This pulley drives the turning nut of a vertical ball screw in a robot's wrist. The nut hangs from its bearing, so its free end looks down; that end face is height 0.

The nut's body is 43.5 mm across, with six M4 threads on a 31 mm circle in its end. A 20 mm screw shaft runs through. The 3GT belt is 9 mm wide, from +0.5 to +9.5, and the ratio needs 66 teeth; the motor's pulley has flanges. At assembly, nut and pulley come down together into the belt, which already hangs slack in place.

The bearing's standing flange, 72 mm across, begins at +12. Below, the pulley may dip into a turning cup 68 mm wide whose rim is at −2; screw heads in it reach up to −7.8.

Expect 3.2 N m and 101 N of belt pull at peak, and 3,400 rpm. Room air, no coolant. Yearly need: 600.

With so little height, the belt should run round the nut itself and not beyond its end. The pulley is therefore a cup: a 43.5 mm bore slips 10.5 mm over the nut's body and centres it, right inside the belt. About 8 mm of metal remains under the tooth roots.

A 4 mm web below takes the six screws and has a 22 mm hole for the shaft. With button heads 2.2 mm high it ends at −6.2, which is 1.6 mm above the heads in the cup. The top stops 1.5 mm under the standing flange.

The lower edge is tapered by 1.5 mm over 2 mm of height, so the teeth find their way into the slack belt. A flange there would block it, and the motor's pulley guides the belt anyway. I turn it from toothed 6061 bar, drill, tumble and anodise it; aluminium keeps the inertia low at 3,400 rpm.

CAD program (build123d, mm):

```python
"""Lift pulley."""

import functools
import math
from collections import namedtuple
from build123d import *

LEAD_IN = 0.5
SHAFT_D = 20
NUT_D = 43.5
SCREW_NUT = (48, 31)
BELT_PITCH = 3
BELT_LAND = 0.38
TOOTH_DEEP, TOOTH_ROOT_R, TOOTH_FLARE, TOOTH_TIP_R = 1.2, 0.85, 15, 0.3  # the pulleys' 3GT groove
J3_TEETH = (62, 66)
Key = namedtuple("Key", "wide long seat way")  # DIN 6885 A, with its depths in shaft and hub
IDLER_D = 10
IDLER_KEY = Key(3, 25, 1.8, 1.4)
PITCH = {3: 0.5, 4: 0.7, 5: 0.8, 6: 1, 8: 1.25}
TAP_DRILL = {3: 2.5, 4: 3.3, 5: 4.2, 6: 5, 8: 6.8}
CLEAR = {3: 3.4, 4: 4.5, 5: 5.5, 6: 6.6}
UP = (0, 0, 1)
ROUND = "round"  # marks a square corner of a turned outline that a quarter circle cuts off, from the point before to the point after


def pitch_r(teeth):
    return teeth * BELT_PITCH / (2 * math.pi)


def polar(r, angle):
    return r * math.cos(math.radians(angle)), r * math.sin(math.radians(angle))


def circle_of(pcd, count, z, start=0, x=0):
    return [(x + u, v, z) for u, v in (polar(pcd / 2, start + 360 * k / count) for k in range(count))]


Holes = namedtuple("Holes", "name kind d depth way spots blind", defaults=[False])


def drilled_depth(h):
    """How deep the drill's full diameter goes under a blind thread or reamed seat."""
    return h.depth + {"tap": 2 * PITCH.get(h.d, 0), "ream": 1}.get(h.kind, 0)


def drill_size(h):
    return {"tap": TAP_DRILL.get(h.d), "ream": h.d - 0.2}.get(h.kind, h.d)


def turned(points, x=0, y=0, mode=Mode.ADD):
    """Revolves an outline of (radius, height) about the upright axis at x, y."""
    with BuildSketch(Plane(origin=(x, y, 0), x_dir=(1, 0, 0), z_dir=(0, -1, 0))) as half:
        with BuildLine():
            for a, b, c in zip(points, points[1:] + points[:1], points[2:] + points[:2]):
                if ROUND in b:
                    TangentArc(a, c, tangent=Vector(b[:2]) - Vector(a))
                elif ROUND not in a and a != b:
                    Line(a, b)
        make_face()
    revolve(half.sketch, Axis((x, y, 0), UP), mode=mode)


def drill(groups):
    for h in groups:
        deep, core, r = drilled_depth(h), drill_size(h) / 2, h.d / 2
        mouth = [(h.d, 0), (r, r)] if h.kind == "sink" else [(r, 0)]
        step = [(core, h.depth), (core, deep)] if deep > h.depth else []
        end = step + [(0, deep + core * math.tan(math.radians(20)))] if h.blind else [(0, h.depth)]
        with BuildPart(mode=Mode.PRIVATE) as tool:
            turned([(0, 0), *mouth, (r, h.depth), *end])
        with Locations(*[Plane(spot, z_dir=h.way) for spot in h.spots]):
            add(tool.part, mode=Mode.SUBTRACT)


C = LEAD_IN


def turn_and_drill(outside, inside, holes=()):
    """A lathe piece from its outer and inner outline, both listed from below."""
    with BuildPart() as part:
        turned(outside + (inside[::-1] or [(0, outside[-1][1]), (0, outside[0][1])]))
        drill(holes)
    return part.part


WEB = 4


def tip_r(teeth):
    return round(pitch_r(teeth) - BELT_LAND, 2)


@functools.cache
def tooth_section(teeth):
    """A 3GT rim: round-bottomed grooves with flared flanks and rounded tips."""
    r, (u, v), (du, dv) = tip_r(teeth), polar(TOOTH_ROOT_R, 90 + TOOTH_FLARE), polar(1, TOOTH_FLARE)
    with BuildSketch(mode=Mode.PRIVATE) as groove:
        with BuildLine():
            ThreePointArc((u, v), (-TOOTH_ROOT_R, 0), (u, -v))
            Polyline((u, -v), (u + du, -v - dv), (u + du, v + dv), (u, v))
        make_face()
    with BuildSketch() as rim:
        Circle(r)
        with PolarLocations(r - TOOTH_DEEP + TOOTH_ROOT_R, teeth, 180 / teeth):
            add(groove.sketch, mode=Mode.SUBTRACT)
        fillet([p for p in rim.vertices() if math.hypot(p.X, p.Y) > r - 0.01 and abs(p.Y) > 0.01], TOOTH_TIP_R)
    return rim.sketch


def toothed(teeth, z0, z1, mode=Mode.ADD, turn=0):
    extrude(Pos(0, 0, z0) * Rot(0, 0, turn) * tooth_section(teeth), z1 - z0, dir=UP, mode=mode)


def keyway(key, d):
    """In a hub, on its +x side."""
    Box(d / 2 + key.way, key.wide, 60, align=(Align.MIN, Align.CENTER, Align.CENTER), mode=Mode.SUBTRACT)


LIFT_PULLEY_HOLES = [Holes("nut screws", "drill", CLEAR[4], WEB, UP, circle_of(SCREW_NUT[1], 6, -WEB))]


def lift_pulley_outline():
    """Its lower edge is tapered, to enter the slack belt."""
    r, top, pilot, way = tip_r(J3_TEETH[1]), 10.5, NUT_D / 2, SHAFT_D / 2 + 1
    return [(r - 1.5, -WEB), (r, 2 - WEB), (r, top)], [(way, -WEB), (way, 0), (pilot, 0), (pilot, top - C), (pilot + C, top)]


outline = lift_pulley_outline()
teeth = J3_TEETH[1]
holes = LIFT_PULLEY_HOLES
keyed = False

outside, inside = outline
with BuildPart() as part:
    add(turn_and_drill(outside, inside, holes))
    toothed(teeth, outside[0][1] - 1, outside[-1][1] + 1, Mode.INTERSECT)
    if keyed:
        keyway(IDLER_KEY, IDLER_D)

result = part.part
```
